- Floor and two long walls of a weatherproof control box, on a post above a tracked carrier. Separate ends, a rim and a lid complete it.
- Datum: the middle of the floor's underside; x forward, y left.
- Below: a bracket with four M6 threads at x -50 and -14, y ±25; nine cables in a grommet for a 40 mm hole at x 30.
- Inside: two power boards, 104 x 100 mm, centred at y ±86, each on five M3 standoffs 8 mm long. They shed heat into the floor. A third board sits 40 mm above one of them, with plugs and cables over it.
- Back wall: a stop button for a 22.3 mm hole, 47 mm deep inside, and a breather. An aerial for a 6.5 mm hole hangs under the floor.
- Load: 300 N forward at the lid, 91 mm up.
- Rain. 25 a year.

Heat and weather settle the material: aluminium spreads the boards' heat and needs no paint. 5052 folds to a 2 mm inside radius without cracking and welds well.

One sheet folded to a U gives the floor and both long walls, so seams remain only at the ends and the rim. It measures 140 x 295 x 89 mm. That leaves 9.5 mm beyond the boards at each end, and room above the upper board for plugs and cable bends.

The sheet is 2 mm thick, enough for self-clinching blind standoffs. They press into ten 4.2 mm holes, flush and closed underneath. The 300 N push makes 27 N m, or about 380 N on each of two screws 36 mm from the other pair; the sheet carries that easily.

The laser cuts the cable hole, four 6.6 mm screw holes and a 6.5 mm aerial hole in the floor. The back wall has the stop button's hole and an 8 mm one for a breather.

The part in FreeCAD (millimetres):

```python
"""Box shell."""

import FreeCAD as App
import Part
from FreeCAD import Vector

POST_X = 245
CABLE_HOLE = 40
BOX = (140, 295, 89)
BOX_X = 215
BOX_T = 2
BOX_BEND = 2
BOX_BOLTS = [(x, y) for x in (-50, -14) for y in (-25, 25)]
BOARD_HOLES = (92, 88)
BRIDGE_Y = 86
SPREADER_Y = 6
STOP_AT, STOP_HOLE = (95, 55), 22.3  # on the box's back
AERIAL_AT = (-59, 128)
AERIAL_HOLE = 6.5
BREATHER_AT, BREATHER_HOLE = (-95, 72), 8  # on the box's back
CLEAR = {3: 3.2, 4: 4.5, 6: 6.6, 8: 9, 10: 11, 20: 21}
SIDES = (-1, 1)


def grid(dx, dy):
    return [(i * dx / 2, j * dy / 2) for i in SIDES for j in SIDES]


def rounded_block(width, length, bottom, top, r):
    """A block centred on x and y, its two long bottom edges rounded to the radius r."""
    block = Part.makeBox(width, length, top - bottom, Vector(-width / 2, -length / 2, bottom))
    edges = [e for e in block.Edges
             if abs(e.CenterOfMass.z - bottom) < 1e-6 and abs(e.CenterOfMass.x) > 1e-6]
    return block.makeFillet(r, edges)


BRIDGE_HOLES = [*grid(*BOARD_HOLES), (0, SPREADER_Y)]
STANDOFFS = [(s * x, s * (BRIDGE_Y + y)) for s in SIDES for x, y in BRIDGE_HOLES]

outside = rounded_block(BOX[0], BOX[1], 0, BOX[2], BOX_BEND + BOX_T)
inside = rounded_block(BOX[0] - 2 * BOX_T, BOX[1] + 2, BOX_T, BOX[2] + 1, BOX_BEND)
shell = outside.cut(inside)

floor_holes = [(POST_X - BOX_X, 0, CABLE_HOLE / 2)]
floor_holes += [(x, y, CLEAR[6] / 2) for x, y in BOX_BOLTS]
floor_holes += [(x, y, 2.1) for x, y in STANDOFFS]  # for M3 press standoffs
floor_holes += [(*AERIAL_AT, AERIAL_HOLE / 2)]
holes = [Part.makeCylinder(r, 3 * BOX_T, Vector(x, y, -BOX_T)) for x, y, r in floor_holes]

for (y, z), diameter in ((STOP_AT, STOP_HOLE), (BREATHER_AT, BREATHER_HOLE)):
    holes.append(Part.makeCylinder(diameter / 2, 3 * BOX_T, Vector(-BOX[0] / 2 - BOX_T, y, z), Vector(1, 0, 0)))

result = shell.cut(holes)
Part.show(result)
```
